A hot-air blower hangs under the floor of an oven's tub. Its motor, wheel and heat shield must come down as one unit for service, and this part carries them.

- Positions are from the shaft's axis, x along the tub.
- The tub's floor has a hole of 186 mm diameter, to be closed from below, and M8 threads at x ±40, y ±106 mm.
- The motor hangs beneath: flange 140 mm, spigot 95 mm in diameter and 3 mm long, four M8 bolts on a 115 mm circle at 45° to the axes.
- The 160 mm wheel runs above, between fixed air guides that come within 9 mm of its rim.
- A heat shield stands on four M5 posts, 60 mm out on the axes. A flat insulating pad lies beneath it.
- Sensor fittings 15 mm wide come through the floor at (88, -110) and (-88, 110) mm.
- Motor and wheel weigh 4.8 kg and turn at 2800 rpm.
- 600 a year.

One flat plate can close the hole, centre the motor and hang from the tub. It is 196 x 240 mm and laps the 186 mm hole by at least 5 mm. Its four corners are cut off at a slant, since a full rectangle would cover both sensor fittings. As cut, the edge passes 26 mm from their axes.

A 95.3 mm bore takes the motor's spigot, so the motor can sit 0.15 mm off centre. The 9 mm holes for the M8 bolts to the tub add 0.5 mm. Together that uses 0.65 mm of the wheel's 9 mm gap.

The plate is 3 mm thick, as the spigot is long, so the top is flush and the pad lies flat. S235 takes the weld nuts for the motor's bolts, which can then be turned from below. Four 7.1 mm holes hold clinched posts for the shield. It is laser cut, and coated after the nuts are welded on.

The part in build123d (millimetres):

```python
"""Blower plate. Carries motor, wheel and heat shield, which come down out of the tub as one; its bore centres the spigot of flange FF115. Origin: on the shaft, in its underside"""

import math
from build123d import *

X, Y, Z = Vector(1, 0, 0), Vector(0, 1, 0), Vector(0, 0, 1)
SIDES = (-1, 1)
CUT = Mode.SUBTRACT
PLATE = 3
CLEAR = {3: 3.4, 4: 4.5, 5: 5.5, 6: 6.6, 8: 9, 12: 13}
STANDOFF = 7.1  # hole and body of an M5 clinch standoff
BLOWER_CIRCLE = 115
BLOWER_SPIGOT = 95
BLOWER_BOLTS = [(a * BLOWER_CIRCLE / math.sqrt(8), b * BLOWER_CIRCLE / math.sqrt(8)) for a in SIDES for b in SIDES]
BLOWER_HOLE = 186
SHIELD_POSTS = [place for s in SIDES for place in ((s * 60, 0), (0, s * 60))]
NUT_PLATE_HOLE = 40
NUT_PLATE_Y = 106


def rounds(axis, places, d, span, mode=Mode.ADD):
    """Cylinders along X, Y or Z over span; places are their other two coordinates, in the order x, y, z."""
    k = (X, Y, Z).index(axis)
    with Locations([Plane((*p[:k], sum(span) / 2, *p[k:]), z_dir=axis).location for p in places]):
        Cylinder(d / 2, abs(span[1] - span[0]), mode=mode)


def holes(axis, places, d, span):
    rounds(axis, places, d, span, CUT)


def disc(d, z0, z1, mode=Mode.ADD):
    rounds(Z, [(0, 0)], d, (z0, z1), mode)


def outline(corners, radius=0):
    """A flat face through corners, which radius rounds."""
    face = Face(Wire.make_polygon([Vector(*c) for c in corners]))
    return face.fillet_2d(radius, face.vertices()) if radius else face


wide, ear = BLOWER_HOLE / 2 + 5, (NUT_PLATE_HOLE + 14, NUT_PLATE_Y + 14)
half = [(ear[0], -ear[1]), (wide, -30), (wide, 30), ear]
with BuildPart() as plate:
    extrude(outline(half + [(-x, -y) for x, y in half], 10), PLATE, dir=Z)
    holes(Z, BLOWER_BOLTS + [(a * NUT_PLATE_HOLE, b * NUT_PLATE_Y) for a in SIDES for b in SIDES], CLEAR[8], (0, PLATE))
    holes(Z, SHIELD_POSTS, STANDOFF, (0, PLATE))
    disc(BLOWER_SPIGOT + 0.3, 0, PLATE, CUT)

result = plate.part
```
